We need a removable cover for the drive bay in the rear wall of a conveyor oven, 400 a year. Take the middle of the bay's opening as datum, x along the machine and y up. The opening is 384 wide and 168 high. The painted wall round it has M4 nuts at x = 0 and ±184, y = ±91.

Behind it run a chain and sprockets, which get oil once a week, so the cover comes off often. Fingers must not reach them while it is on. A heater's terminals come through the inner wall at (-139, 39), and the warm air round them has to escape without a fan.

A hinge leaf ends at x = -207 and the base ends at x = 218. The wall reaches from y = -102 to 103. The cover carries no load. Mains parts stand behind it, so it must be earthed to the wall through its screws.

A flat sheet is enough: the cover carries nothing, and the wall behind it keeps it flat. I use DC01, 1.2 thick, laser-cut and powder-coated. It needs no fold and no tool.

The blank is 400 x 196 with 4 mm corners. It laps the opening by 8 at the sides and by 14 above and below, where the six screws are. Their holes are 4.5 and the powder takes 0.2, which leaves 0.3, or 0.15 each way. That is enough, since the six nuts are pressed into one laser-cut sheet. A toothed washer under each screw's head bites through the powder and earths the cover.

Two rows of nine slots stand round x = -120, in front of the heater's terminals. One row is centred at y = -35 and the other at y = 55, so cool air enters low and warm air leaves high. Each slot is 30 x 4. A finger doesn't pass 4 mm, and the webs between slots are 8 wide, so the sheet stays stiff. The half in front of the chain is left closed.

The part in CadQuery (millimetres):

```python
"""Drive panel."""

import cadquery as cq

SKIN = 1.2  # painted panels
CLEAR = {3: 3.4, 3.5: 4, 4: 4.5, 5: 5.5, 6: 6.6, 8: 8.4, 10: 11, 12: 13, 14: 14.5}  # clearance hole for each thread
BAYS = [(-532, 276), (-40, 490), (507, 384)]  # middle and length: mains, relays, drive
BAY_H = 168
BAY_LAP = 14
VENT_L, VENT_W, VENT_PITCH = 30, 4, 12


def vents(centres, count):
    return [(x + (k - (count - 1) / 2) * VENT_PITCH, y) for x, y in centres for k in range(count)]


def bay_screws(length):
    return [(x * (length / 2 - 8), side * (BAY_H + BAY_LAP) / 2) for x in (-1, 0, 1) for side in (-1, 1)]


def bay_panel(length):
    """A rear cover, with its inner face on z = 0."""
    return (
        cq.Workplane("XY")
        .rect(length + 16, BAY_H + 2 * BAY_LAP)
        .extrude(-SKIN)
        .edges("|Z")
        .fillet(4)
        .faces(">Z")
        .workplane(origin=(0, 0, 0))
        .pushPoints(bay_screws(length))
        .hole(CLEAR[4])
    )


panel = (
    bay_panel(BAYS[2][1])
    .pushPoints(vents([(-120, -35), (-120, 55)], 9))
    .slot2D(VENT_L, VENT_W, 90)
    .cutThruAll()
)

result = panel
```
